The boots keep a 120 mm toy robot on its feet, so they must be heavy and low. Each is split lengthwise at x = 0. This is the right boot's outer half, at negative x; 200,000 a year.

Datum: the sole, under the ankle, with the toe toward −y. The ankle's axis runs along x at z = 18.2. The leg ends there in a disc 15.2 across and 5.9 thick, centred on the joint face, with a 4.5 hole. A 7 × 1.5 rubber ring on each side of it is to be squeezed to 1.2, which presses with 24 N. Above the disc the leg is 5.9 round. It leans from 38 degrees forward to 62 back, and the boot must stop it there.

The inner half closes the boot, with screws from its side. The sole should reach at least 20 ahead of the ankle and 10 behind it. Expect 10 N sideways on the sole, and falls on hard floors.

Weight is wanted here, and zinc gives it in a small volume. Hot-chamber die casting also forms the toe ribs, panels and side lines in the same shot; the casting is then tumbled and painted. Walls are 2 mm thick, but only about 1 mm behind the ankle disc, whose room cuts into them.

The ankle pin is cast on. It is 4.3 mm thick at its root, passes through the disc and enters the inner half by 4.8 mm, so both halves support it. A cored hole in its end takes a 2 mm screw. Round its root, a seat 4.15 mm from the joint face squeezes the ring by 0.3 mm, and a step centres the ring.

The slot above follows the 5.9 mm leg through its 100 degrees, and its ends are the stops. It opens to the joint face, so it needs no slide.

The grille on the front does need one. Its upright bars and the side of its frame stand 0.3 mm proud across the die's pull along x, so they would lock the casting in a two-part die. A small slide therefore forms the grille and draws 5 mm toward −y before the casting is pushed out. The boot's front curves back, so at the frame's outer edge the slide reaches further back than at the joint face, by less than 4 mm at any height; the 5 mm let the casting pass it on its way out. The inner half carries the rest of the grille, so its designer is asked for the same slide.

A second screw boss near the toe, on a rib, keeps the long seam shut. The sole rises 0.9 degrees from the seam as draft.

The model, in build123d:

```python
"""Right boot outer."""

import math
from functools import cache
from build123d import *

DIE_DRAFT = 2  # degrees, inside the zinc castings
PLAY = 0.2  # in running fits
GAP = 0.1  # round covers and trapped pieces
LEAD_IN = 0.3  # chamfer of pins and spigots
HIP = Vector(11.8, 0, 37.3)
LEG_LENGTH = 19.3
LEG_LEAN = 8
TOE_UP, TOE_DOWN = 30, 70
O_RING_CORD = 1.5
O_RING_SQUEEZE = 0.3
ANKLE_RING_D = 7  # fitted dry, two an ankle: 24 N each, which hold 140 N mm
O_RING_ROOM = O_RING_CORD - O_RING_SQUEEZE
ZINC_PILOT = (1.8, 5.4, 0.7)  # mouth, depth and draft of the cored holes in the castings
SPIGOT_D = 4
LEG_COLLAR_D = 5.9
DISC_R, DISC_THICK = 7.6, 5.9
SHAFT_TILT = 8
SHAFT_ROWS = [(-22, -11.6, 15.2, 10.1), (-16.6, -11.9, 14, 10), (-9, -12, 12.1, 9.7), (-3.3, -11.8, 10.3, 9.1), (1.2, -10.9, 9, 8.5), (2.6, -10.2, 8.4, 8), (3.3, -9.3, 7.6, 7.2), (3.5, -8.3, 6.6, 6.2)]
VAMP_ROWS = [(-20.5, -9, 9, 8.5), (-17, -10.8, 10.8, 9.3), (-14.6, -12.5, 12.5, 9.5), (-12.2, -14.1, 14.1, 9.5), (-8.6, -15, 15, 9.3), (-4, -15, 15, 8.3)]
TOE_ROWS = [(-2, -24.5, -10.2, 10.1), (2.6, -24.6, -10.4, 10.1), (5.8, -24.2, -10.8, 9.9), (8, -23.2, -11.6, 9.3), (9.6, -21.8, -13, 8.2), (10.4, -20.4, -14.9, 6.9), (10.7, -19.2, -16.7, 5.3)]
BOOT_FULL = {"shaft": 3.8, "vamp": 3.9, "toe": 3}
DOME = [(0, 8.5), (3.1, 8.2), (6, 6.4), (7.9, 2.8)]  # x, radius
BOOT_WALL = 2
SOLE_DRAFT = 0.9  # degrees, the sole rises from its seam
TOE_SCREW = (-12.4, 5.1)
TOE_SPIGOT = 1.2
ANKLE_PIN_D = 4.3
ANKLE_PAD_END = 8.5
ANKLE_SPIGOT = 4.8
TOE_BAND, TOE_PAD, TOE_PAD_Z, TOE_STEP = 5.9, 4.5, 5.75, 0.3
TOE_BAND_END, TOE_PAD_END = -16.2, -19.6
TOE_RIB = (7, 5, -16.6)  # a lower rib beside the band: half width, bottom, y of its end
VAMP_PANEL, VAMP_PANEL_DEPTH = [(-11.8, 1.2), (-5.8, 1.2), (-9.8, 9.6), (-13.6, 9.6)], 0.35  # y, z
TOE_GROOVES = (2.4, 4, 5.7)
GRILLE_GROOVES = (15, 16.1)
GRILLE_FRAME, GRILLE = (7.3, 14.4, 21.9), (6.3, 17.2, 21)  # half width, bottom, top
GRILLE_PITCH, GRILLE_BARS = 1.55, 4  # upright bars: a slide in the die forms them and draws 5 toward -y
HEEL_PAD = (6.6, 5.5, 9.5)  # from y; z of its top there and at the back
SIDE_LINE = [(0.6, 17), (0.6, 12), (5.2, 5.5), (5.2, 1.3)]
WELT = (-5.2, 1.3)  # the line along the sole: y of its start, z
SIDE_MARK = [(-3.5, 1.3), (-4.6, 5), (-2.2, 5), (-1.1, 1.3)]
LINE_WIDTH, LINE_DEPTH = 0.45, 0.2
SCORE_DEPTH, SCORE_FLANKS = 0.4, (-12, 42)  # V grooves: their flanks, from the level
ANKLE = HIP + Vector(0, math.sin(math.radians(LEG_LEAN)), -math.cos(math.radians(LEG_LEAN))) * LEG_LENGTH


def front(y=0.0):
    """A sketch plane at y with x and z as seen from the front; it extrudes toward -y."""
    return Plane.XZ.offset(-y)


def pin(start, way, d, length, draft=0.0):
    """A round pin or hole from start along way, which narrows by the draft."""
    plane, tip = Plane(start, z_dir=way), d / 2 - length * math.tan(math.radians(draft))
    return Solid.make_cone(d / 2, tip, length, plane) if draft else Solid.make_cylinder(d / 2, length, plane)


def led_in(peg, way, size=LEAD_IN):
    """The peg with a chamfer on the end that points along way."""
    return peg.chamfer(size, None, [peg.edges().filter_by(GeomType.CIRCLE).sort_by(Axis((0, 0, 0), way))[-1]])


def stroke(points, width):
    """A band of that width along a line through the points."""
    with BuildSketch() as band:
        with BuildLine():
            Polyline(*points)
            offset(amount=width / 2, kind=Kind.INTERSECTION)
        make_face()
    return band.sketch


def even(rows, count):
    """Rows at even steps, on curves that pass through the given ones and never overshoot them."""
    steps = [math.hypot(b[0] - a[0], max(abs(v - u) for u, v in zip(a[1:], b[1:]))) for a, b in zip(rows, rows[1:])]
    rates = [[(v - u) / h for u, v in zip(a, b)] for a, b, h in zip(rows, rows[1:], steps)]
    slopes = [rates[0], *([2 * p * q / (p + q) if p * q > 0 else 0 for p, q in zip(a, b)] for a, b in zip(rates, rates[1:])), rates[-1]]
    out = []
    for i in range(count):
        s, k = i * sum(steps) / (count - 1), 0
        while k < len(steps) - 1 and s > steps[k]:
            s, k = s - steps[k], k + 1
        t, h = s / steps[k], steps[k]
        out.append([(1 + 2 * t) * (1 - t) ** 2 * a + t * (1 - t) ** 2 * h * p + t * t * (3 - 2 * t) * b + t * t * (t - 1) * h * q for a, b, p, q in zip(rows[k], rows[k + 1], slopes[k], slopes[k + 1])])
    return out


def half_body(rows, full, origin, along, across, pull, grow=0.0):
    """Half of a lofted body, on the pull side of its parting plane. Rows: along, from and to across, depth along the pull.
    full: 2 for elliptic sections, more for squarer ones. grow stretches the body by so much on every side."""
    origin, along, across, pull = map(Vector, (origin, along, across, pull))
    spans = [(rows[0][0], rows[-1][0]), (min(r[1] for r in rows), max(r[2] for r in rows)), (-max(r[3] for r in rows), max(r[3] for r in rows))]
    grown = lambda k, v: v + grow * (2 * v - sum(spans[k])) / (spans[k][1] - spans[k][0])
    sections = []
    for h, low, high, depth in rows:
        points = []
        for turn in range(-10, 191, 10):
            c, s = math.cos(math.radians(turn)), math.sin(math.radians(turn))
            reach = (abs(c) ** full + abs(s) ** full) ** (-1 / full)
            half = (high - low) / 2 - depth * s * reach * math.tan(math.radians(DIE_DRAFT * (full > 2)))
            points.append(origin + along * grown(0, h) + across * grown(1, (low + high) / 2 + half * c * reach) + pull * grown(2, depth * s * reach))
        sections.append(Wire([Edge.make_spline(points, parameters=list(range(len(points)))), Edge.make_line(points[-1], points[0])]))
    with BuildPart() as body:
        add(Solid.make_loft(sections))
        split(bisect_by=Plane(origin, z_dir=pull))
    return body.part


def patch(body, sketch, plane, depth):
    """What lies of the body under a sketch, to that depth along the plane's normal."""
    with BuildPart() as part:
        extrude(plane * sketch, depth, dir=plane.z_dir)
        add(body, mode=Mode.INTERSECT)
    return part.part


def relief(floor, sketch, plane, depth):
    """A cutter that sinks the sketch into a surface, down to the body floor."""
    with BuildPart() as part:
        extrude(plane * sketch, depth, dir=plane.z_dir)
        add(floor, mode=Mode.SUBTRACT)
    return part.part


def score(body, points, depth, fade=False, up=1):
    """A cutter for a V groove across the body's front, through the points (x, z); it may fade out at its end. up = -1 turns its flanks upside down."""
    sections = []
    for x, z in points:
        y = min(point.Y for point, _ in body.find_intersection_points(Axis((max(abs(x), 0.01), -40, z), (0, 1, 0))))
        root = Vector(x, y + (-0.05 if fade and x == points[-1][0] else depth), z)
        sections.append(Wire.make_polygon([root, *(root + Vector(0, -1, up * math.tan(math.radians(flank))) * (depth + 0.9) for flank in SCORE_FLANKS)]))
    return Solid.make_loft(sections)


def bowed(half, middle, end):
    """Points (x, z) on a shallow bow that is symmetric about x = 0."""
    return [(half * k / 4, middle + (end - middle) * (k / 4) ** 2) for k in range(-4, 5)]


def outline(corners, radius=0.0):
    """A polygon with rounded corners."""
    with BuildSketch() as figure:
        with BuildLine():
            Polyline(*corners, close=True)
        make_face()
        if radius:
            fillet(figure.vertices(), radius)
    return figure.sketch


@cache
def boot_body(which, grow=0.0):
    """The +x half of the boot's shaft, vamp or toe cap."""
    tilt = math.radians(SHAFT_TILT)
    if which == "shaft":
        return half_body(even(SHAFT_ROWS, 16), BOOT_FULL[which], (0, 0, ANKLE.Z), (0, math.sin(tilt), math.cos(tilt)), (0, math.cos(tilt), -math.sin(tilt)), (1, 0, 0), grow)
    if which == "vamp":
        return half_body(even(VAMP_ROWS, 9), BOOT_FULL[which], (0, 0, 0), (0, 1, 0), (0, 0, 1), (1, 0, 0), grow)
    return half_body(even(TOE_ROWS, 11), BOOT_FULL[which], (0, 0, 0), (0, 0, 1), (0, 1, 0), (1, 0, 0), grow)


def ankle_dome(wall=0.0):
    """The +x half of the round cap over the ankle, or of the room in it."""
    points = [(x * (1 - wall / DOME[-1][0]), r * (1 - wall / DOME[0][1])) for x, r in DOME]
    with BuildPart() as dome:
        with BuildSketch(Plane((0, 0, ANKLE.Z), x_dir=(1, 0, 0), z_dir=(0, 1, 0))):
            with BuildLine():
                ThreePointArc(*points[:3])
                Polyline(*points[2:], (points[3][0], 0), (0, 0), points[0])
            make_face()
        revolve(axis=Axis((0, 0, ANKLE.Z), (1, 0, 0)))
    return dome.part


@cache
def boot_skin():
    """The +x half of a boot with the relief that both halves have."""
    across = lambda half, low, high: outline([(-1, low), (half, low), (half, high), (-1, high)], 0.4)
    with BuildPart() as skin:
        add(boot_body("toe"))
        add(patch(boot_body("toe", 0.6 * TOE_STEP), across(*TOE_RIB[:2], 15), front(TOE_RIB[2]), 12))
        add(patch(boot_body("toe", TOE_STEP), across(TOE_BAND, -1, 15), front(TOE_BAND_END), 12))
        add(patch(boot_body("toe", 2 * TOE_STEP), across(TOE_PAD, TOE_PAD_Z, 15), front(TOE_PAD_END), 8))
        for z in TOE_GROOVES:
            add(score(boot_body("toe", TOE_STEP), [(x, z) for x, _ in bowed(TOE_PAD + 0.6, z, z)[3:]], LINE_DEPTH, fade=True), mode=Mode.SUBTRACT)
        add(boot_body("vamp"))
        add(boot_body("shaft"))
        add(patch(boot_body("shaft", 0.45), across(*GRILLE_FRAME), front(-6), 10))
        for z in GRILLE_GROOVES:
            add(score(boot_body("shaft", 0.45), [(x, z) for x, _ in bowed(GRILLE_FRAME[0] + 0.3, z, z)[3:]], SCORE_DEPTH, fade=True), mode=Mode.SUBTRACT)
        with BuildSketch(mode=Mode.PRIVATE) as field:
            add(across(*GRILLE))
            with Locations(*[((k + 0.5) * GRILLE_PITCH, (GRILLE[1] + GRILLE[2]) / 2) for k in range(GRILLE_BARS)]):
                SlotOverall(GRILLE[2] - GRILLE[1] - 0.6, 0.8, rotation=90, mode=Mode.SUBTRACT)
        add(relief(boot_body("shaft", 0.15), field.sketch, front(-6), 10), mode=Mode.SUBTRACT)
        add(patch(boot_body("shaft", 0.3), outline([(HEEL_PAD[0], -1), (15, -1), (15, HEEL_PAD[2]), HEEL_PAD[:2]], 0.6), Plane.YZ, 12))
        welt = oblong((WELT[0], HEEL_PAD[0] - 0.6), (WELT[1] - LINE_WIDTH / 2 - 0.1, WELT[1] + LINE_WIDTH / 2))
        add(relief(boot_body("shaft", -LINE_DEPTH), stroke(SIDE_LINE, LINE_WIDTH) + welt, Plane.YZ.offset(5), 8), mode=Mode.SUBTRACT)
        add(relief(boot_body("vamp", -VAMP_PANEL_DEPTH), outline(VAMP_PANEL, 0.4), Plane.YZ.offset(5), 8) - boot_body("shaft", -VAMP_PANEL_DEPTH), mode=Mode.SUBTRACT)
        add(ankle_dome())
        split(bisect_by=Plane((0, 0, 0), z_dir=(-math.tan(math.radians(SOLE_DRAFT)), 0, 1)))
    return skin.part


def tapered(sketch, plane, length, draft):
    """A drafted extrusion along the plane's normal, backward for a negative length; a positive draft narrows it."""
    with BuildPart() as part:
        extrude(plane * sketch, abs(length), dir=plane.z_dir * math.copysign(1, length), taper=draft)
    return part.part


def oblong(x, z, radius=0.0):
    """A rectangle between the pairs of coordinates."""
    return outline([(x[0], z[0]), (x[1], z[0]), (x[1], z[1]), (x[0], z[1])], radius)


def swept(half, low, high, reach):
    """What a bar of that half width covers as it swings about the origin from one angle to the other."""
    at = lambda r, a: Vector(r * math.cos(math.radians(a)), r * math.sin(math.radians(a)))
    return outline([(0, 0), at(half, low - 90), at(half, low - 90) + at(reach, low), at(1.5 * reach, (low + high) / 2), at(half, high + 90) + at(reach, high), at(half, high + 90)])


ANKLE_SLOT = DISC_THICK / 2 + PLAY  # half width
ANKLE_CHEEK = DISC_THICK / 2 + O_RING_ROOM  # an O-ring lies on each side of the disc
ANKLE_STEP = ANKLE_SLOT + GAP  # the face of the step that centres it


@cache
def ankle_pad():
    """The seat of an ankle ring, cut off where it is half way into the wall."""
    step, seat = ANKLE_RING_D / 2 - 0.1, ANKLE_RING_D / 2 + O_RING_CORD - 0.2
    with BuildPart() as pad:
        with BuildSketch(Plane((0, 0, ANKLE.Z), x_dir=(1, 0, 0), z_dir=(0, 1, 0))):
            add(outline([(ANKLE_STEP, 0), (ANKLE_STEP, step - 0.2), (ANKLE_CHEEK, step), (ANKLE_CHEEK, seat), (ANKLE_PAD_END, seat + 0.15), (ANKLE_PAD_END, 0)]))
        revolve(axis=Axis((0, 0, ANKLE.Z), (1, 0, 0)))
        add(boot_body("shaft", -BOOT_WALL / 2) + ankle_dome(BOOT_WALL / 2), mode=Mode.INTERSECT)
    return pad.part


def ankle_slot():
    """The leg's way in the +x half of the boot; its ends are the ankle's stops."""
    plane = Plane.YZ.shift_origin((0, 0, ANKLE.Z))
    return tapered(swept(LEG_COLLAR_D / 2, 90 + LEG_LEAN - TOE_DOWN, 90 + LEG_LEAN + TOE_UP, 14), plane, ANKLE_SLOT, 0)


@cache
def boot_shell():
    with BuildPart() as room:
        add([boot_body(which, -BOOT_WALL) for which in BOOT_FULL])
        add([ankle_dome(BOOT_WALL), pin((0, 0, ANKLE.Z), (1, 0, 0), 2 * DISC_R + 0.6, ANKLE_SLOT, DIE_DRAFT)])
        split(bisect_by=Plane((0, 0, BOOT_WALL - 0.1), z_dir=(-math.tan(math.radians(DIE_DRAFT)), 0, 1)))
    with BuildPart() as shell:
        add(boot_skin())
        add(room.part, mode=Mode.SUBTRACT)
        add(ankle_slot(), mode=Mode.SUBTRACT)
    return shell.part


@cache
def boot_outer():
    """The half with the ankle pin and the screw boss, on the +x side."""
    out, (y, z) = (1, 0, 0), TOE_SCREW
    with BuildPart() as casting:
        add(boot_shell())
        add(relief(boot_body("shaft", -LINE_DEPTH), stroke(SIDE_MARK, LINE_WIDTH), Plane.YZ.offset(5), 8), mode=Mode.SUBTRACT)
        add([ankle_pad(), led_in(pin((ANKLE_CHEEK, 0, ANKLE.Z), (-1, 0, 0), ANKLE_PIN_D, ANKLE_CHEEK + ANKLE_SPIGOT, 1), (-1, 0, 0))])
        add([led_in(pin((-TOE_SPIGOT, y, z), out, SPIGOT_D, TOE_SPIGOT + 8.3, -DIE_DRAFT), (-1, 0, 0)), tapered(oblong((y - 0.8, y + 0.8), (BOOT_WALL - 0.6, z)), Plane.YZ.offset(0.3), 8, -DIE_DRAFT)])
        add([pin((-ANKLE_SPIGOT, 0, ANKLE.Z), out, *ZINC_PILOT), pin((-TOE_SPIGOT, y, z), out, *ZINC_PILOT)], mode=Mode.SUBTRACT)
    return casting.part


result = mirror(boot_outer(), about=Plane.YZ)
```
